Turning a knob on the side of an underwater camera housing zooms the lens. Inside, the knob's shaft drives a gear whose axis stands at a right angle to it. Needed: the small gear on the shaft, 400 a year.

Distances run inward along the shaft from the piece's outer end.
- Shaft: 4.95 mm in diameter, ending at 10 mm; flat 0.5 mm deep, 5.5 mm long, centred at 3 mm.
- A fixed gland ends 0.1 mm outside the datum; the piece keeps the shaft from being pulled out.
- Driven gear: 26 crown teeth, module 0.8, 20 degrees, 1.7 mm high, lying between 6.8 and 8.8 mm. Its face, at the teeth's roots, is 7.8 mm from the shaft's axis.
- Under water pressure the two come about 0.1 mm closer.
- Torque: 0.31 Nm at most, when the lens's sleeve slips.

The 7.8 mm from axis to gear face fixes the tooth count. At module 0.8, 17 teeth have a tip radius of 7.6 mm and leave 0.2 mm, half of which is still there under pressure. With 18 teeth the tips would stand at 8.0 mm and strike the face.

The teeth are 5 mm long, from 5.6 to 10.6 mm, and cover the crown teeth with over 1 mm to spare at each end. They are thinned by 0.1 mm for backlash. At 0.31 Nm the tooth load is 0.31/0.0068 = 46 N. On the 2 mm of contact that gives 46/(2 x 0.8 x 0.3) = 96 MPa at the tooth's root, well inside 6061-T6.

The hub is 11.4 mm in diameter, just under the 11.6 mm root circle, so the hob runs out over it. It carries an M3 set screw on the shaft's flat, and its end meets the gland. The blank is turned and reamed, hobbed on its bore and anodised.

CAD program (FreeCAD, mm):

```python
"""Pinion."""

import math
import FreeCAD as App
import Part
from FreeCAD import Vector

BORE_D = 5
MODULE = 0.8
PINION_TEETH = 17
PINION_HUB_D, PINION_HUB_L, PINION_L, BACKLASH = 11.4, 5.6, 10.6, 0.1


def tan(degrees):
    return math.tan(math.radians(degrees))


def spur(z, teeth):
    """Involute teeth of 20 degrees, one of them on the x axis."""
    pitch = MODULE * teeth / 2
    base, root, tip = pitch * math.cos(math.radians(20)), pitch - 1.25 * MODULE, pitch + MODULE

    def flank(r, side, k):
        roll = math.acos(min(base / r, 1))
        half = (math.pi * MODULE / 2 - BACKLASH) / 2 / pitch + tan(20) - math.radians(20) - math.tan(roll) + roll
        angle = 2 * math.pi * k / teeth + side * half
        return Vector(r * math.cos(angle), r * math.sin(angle), z)

    edges = []
    for k in range(teeth):
        edges += [
            Part.LineSegment(flank(root, 1, k - 1), flank(root, -1, k)).toShape(),
            Part.Arc(flank(root, -1, k), flank(pitch, -1, k), flank(tip, -1, k)).toShape(),
            Part.LineSegment(flank(tip, -1, k), flank(tip, 1, k)).toShape(),
            Part.Arc(flank(tip, 1, k), flank(pitch, 1, k), flank(root, 1, k)).toShape(),
        ]
    return Part.Face(Part.Wire(edges))


teeth = spur(-PINION_L, PINION_TEETH).extrude(Vector(0, 0, PINION_L - PINION_HUB_L))
hub = Part.makeCylinder(PINION_HUB_D / 2, PINION_HUB_L, Vector(0, 0, -PINION_HUB_L))
bore = Part.makeCylinder(BORE_D / 2, PINION_L, Vector(0, 0, -PINION_L))
radial_hole = Part.makeCylinder(3 / 2, PINION_HUB_D, Vector(0, 0, -PINION_HUB_L / 2), Vector(1, 0, 0))

result = teeth.fuse(hub).cut(bore).cut(radial_hole).removeSplitter()
Part.show(result)
```
